A bundle of motor leads, 50 mm across its soft rubber wrap, has to be gripped on a flat steel shelf so that it neither slides nor turns. Beyond the grip the bundle is twisted half a turn each way all day, so no edge may cut the wrap.

The shelf is 90 mm wide across the bundle and 36 mm deep along it. It has two 5.5 mm holes, 72 mm apart, centred under the bundle, for M5 screws with nuts below. Fitters must be able to take the clamp off with the bundle in place. We need 400 a year.

Grip comes from squeezing the rubber: the arch is 48 mm wide and 48 mm high inside, 2 mm less than the wrap. The shelf closes the underside, so a single omega-shaped strap does the job and lifts off over the bundle.

It is a 30 mm wide strip of 2 mm DC01, which bends easily. The arch is rolled to a 24 mm inside radius and each foot is bent out at 2 mm. The strip is laser cut, then tumbled to take the burrs off the edges that touch the rubber, and zinc-plated.

Each foot has a 15 mm flat. The 5.5 mm hole stands 7 mm from its end, which leaves an M5 head nearly 4 mm clear of the bend. Over both feet the strap measures 86 mm and stays on the shelf.

CAD program (FreeCAD, mm):

```python
"""Base saddle."""

import math
import FreeCAD as App
import Part
from FreeCAD import Vector

SADDLE_THICK, SADDLE_WIDE, SADDLE_FOOT = 2, 30, 15
BASE_HARNESS_D, BASE_SADDLE_SPAN = 48, 72
HOLE_D = 5.5


def saddle(d, span):
    t = SADDLE_THICK
    leg, edge = d / 2 - 2 * t, d / 2 + 2 * t + SADDLE_FOOT
    bend = edge - SADDLE_FOOT  # the foot bends turn about (+-bend, 2 * t)
    top = 2 * t + leg
    corner = min(5, SADDLE_FOOT / 2)

    def point(x, z):
        return Vector(x, -SADDLE_WIDE / 2, z)

    def line(start, end):
        return Part.LineSegment(point(*start), point(*end)).toShape()

    def arc(start, middle, end):
        return Part.Arc(point(*start), point(*middle), point(*end)).toShape()

    inner, outer = t * math.sqrt(0.5), 2 * t * math.sqrt(0.5)
    profile = [
        # underside, from the left foot to the right foot
        line((-edge, 0), (-bend, 0)),
        arc((-bend, 0), (-bend + outer, 2 * t - outer), (-d / 2, 2 * t)),
        line((-d / 2, 2 * t), (-d / 2, top)),
        arc((-d / 2, top), (0, top + d / 2), (d / 2, top)),
        line((d / 2, top), (d / 2, 2 * t)),
        arc((d / 2, 2 * t), (bend - outer, 2 * t - outer), (bend, 0)),
        line((bend, 0), (edge, 0)),
        line((edge, 0), (edge, t)),
        # upper side, back to the left foot
        line((edge, t), (bend, t)),
        arc((bend, t), (bend - inner, 2 * t - inner), (d / 2 + t, 2 * t)),
        line((d / 2 + t, 2 * t), (d / 2 + t, top)),
        arc((d / 2 + t, top), (0, top + d / 2 + t), (-d / 2 - t, top)),
        line((-d / 2 - t, top), (-d / 2 - t, 2 * t)),
        arc((-d / 2 - t, 2 * t), (-bend + inner, 2 * t - inner), (-bend, t)),
        line((-bend, t), (-edge, t)),
        line((-edge, t), (-edge, 0)),
    ]
    body = Part.Face(Part.Wire(profile)).extrude(Vector(0, SADDLE_WIDE, 0))

    # only the right foot has rounded corners
    corners = [e for e in body.Edges
               if abs(e.Length - t) < 1e-4 and all(abs(v.X - edge) < 1e-4 for v in e.Vertexes)]
    body = body.makeFillet(corner, corners)

    for x in (-span / 2, span / 2):
        body = body.cut(Part.makeCylinder(HOLE_D / 2, t + 1, Vector(x, 0, -0.5)))
    return body


result = saddle(BASE_HARNESS_D, BASE_SADDLE_SPAN)
Part.show(result)
```
